Suction tooling on a robot has four of these members, 1,200 a year, each of which carries two cup holders that a setter slides and turns to suit a new panel. Measured outward from the tooling's centre line, two fixed clamps hold it at 700 and 1,060 mm, and the cup holders sit at 395 or 520 mm and at 1,320 mm; all the clamps are 40 mm wide and have 40 mm round bores. A panel that sticks in its die can load a cup with 470 N, up to 165 mm to the side of the member, before the cup lets go, and every kilogram counts against the robot's payload.

The clamps must slide and turn, so the member is round and 40 mm outside. It runs from 335 to 1,375 mm, a length of 1,040 mm. That leaves 40 mm beyond the inner cup clamp and 35 mm beyond the outer one for resetting, and one length suits all four places.

The worst bending is at the fixed clamp's edge, when the inner cup holder is slid right to the tube's end, 325 mm away: 470 N × 325 mm = 153 N m. A tube with a 3 mm wall has a section modulus of 3,000 mm³, so it sees 51 MPa. The twist of 78 N m adds 13 MPa of shear. 6061-T6 yields at about 240 MPa.

The tube weighs 1.0 kg; a solid bar would weigh 3.5 kg. It is standard drawn stock, so the shop only saws it to length and anodises it. There are no holes, so a clamp can sit anywhere.

The part in CadQuery (millimetres):

```python
"""Rail. z = 0 is its inner end, 335 mm out from the tooling's centre line; z points outward."""

import cadquery as cq

RAIL_D = 40
RAIL_WALL = 3
RAIL_START = 335
RAIL_END = 1375

length = RAIL_END - RAIL_START
bore = RAIL_D - 2 * RAIL_WALL

result = cq.Workplane("XY").circle(RAIL_D / 2).circle(bore / 2).extrude(length)
```
